A user turns a laboratory valve with this lever, which stands out radially from the rim of a round knob. Distances are outward from the rim.

- Knob: 18 mm radius, 12 mm wide rim.
- Centred on the rim's width is a ring groove, 9.5 mm outside, 5.5 mm inside and 2.5 mm deep, round an M3 thread.
- Fixing: one M3 x 25 socket screw with a 7 mm washer, 0.5 mm thick. It should enter the knob by 5 mm.
- Turning the valve takes 1.0 to 1.4 N m, and the push at the lever's end may not exceed about 30 N.
- The end must take a 150 N shove along the direction of turning.
- It may reach 37 mm beyond the rim, and may not stand in front of the knob's face.
- The lever must not spin on its screw.
- Quantity: 3,000 a year.

At 28 mm beyond the rim the end is 46 mm from the axis, so turning takes 22 to 30 N. The upper figure leaves no margin.

The shape suits injection moulding, and 3,000 a year can carry the tool. Glass-filled nylon (PA6-GF30) is ample: a 150 N shove bends the root, about 12.8 mm across with a 7 mm hollow, at 4,200 / 188 = 22 MPa.

A 9.4 mm spigot, 2.3 mm long, drops into the ring groove and locates the lever. Round it, a saddle of 18 mm radius sits on the rim and keeps the lever from spinning.

Drafted hollows from both ends leave a 3 mm web. Its outer side, 19.5 mm out, seats the washer, so the screw enters the knob by 5 mm and its head is sunk below the tip.

The lever tapers from 15.5 to 9.5 mm. A flat on the front keeps it flush with the knob's face and gives the thumb a place.

CAD program (CadQuery, mm):

```python
"""Lever."""

from math import radians, tan
import cadquery as cq

BODY_D = 36
R = BODY_D / 2
KNOB_L, KNOB_EDGE = 12, 0.6
LEVER_L = 28
LEVER_D = 15.5
LEVER_TIP_D, LEVER_TIP_R, LEVER_SHOULDER, LEVER_BAND = 9.5, 0.8, 2, 2
LEVER_CORE, LEVER_WELL = (7.2, 6), (7.2, 7.5)  # drafted hollows at root and tip
LEVER_SEAT = 19.5
LEVER_WEB = 3
SOCKET_D = 9.5
SOCKET_DEPTH = 2.5
SPIGOT_D, SPIGOT_L = SOCKET_D - 0.1, SOCKET_DEPTH - 0.2

flat, draft, root = KNOB_L / 2, tan(radians(1)), -1.5
web, screw_hole, tip = LEVER_SEAT - LEVER_WEB, 3.4, (LEVER_TIP_D / 2, LEVER_L)

lever = (
    cq.Workplane("XZ")
    .polyline([
        (LEVER_CORE[0] / 2, -SPIGOT_L), (SPIGOT_D / 2, -SPIGOT_L), (SPIGOT_D / 2, root), (flat - KNOB_EDGE, root),
        (LEVER_D / 2, LEVER_SHOULDER), (LEVER_D / 2, LEVER_SHOULDER + LEVER_BAND), tip,
        (LEVER_WELL[1] / 2, LEVER_L), (LEVER_WELL[0] / 2, LEVER_SEAT), (screw_hole / 2, LEVER_SEAT), (screw_hole / 2, web),
        (LEVER_CORE[1] / 2, web),
    ])
    .close()
    .revolve(360, (0, 0, 0), (0, 1, 0))
    .faces(">Z")
    .edges(cq.selectors.RadiusNthSelector(-1))
    .fillet(LEVER_TIP_R)
)

# thumb flat, flush with the knob's face
thumb_flat = (
    cq.Workplane("XZ")
    .polyline([
        (flat, LEVER_SHOULDER), (flat - draft * (LEVER_SHOULDER - root), root), (R, root), (R, LEVER_L),
        (flat - draft * (LEVER_L - LEVER_SHOULDER), LEVER_L),
    ])
    .close()
    .extrude(R, both=True)
)

# round the spigot, the saddle keeps it from turning on the knob's rim
saddle = (
    cq.Workplane("YZ")
    .center(0, -R)
    .circle(R)
    .extrude(BODY_D / 2, both=True)
    .cut(cq.Workplane("XY").circle(SPIGOT_D / 2).extrude(2 * SPIGOT_L, both=True))
)

result = lever.cut(thumb_flat).cut(saddle)
```
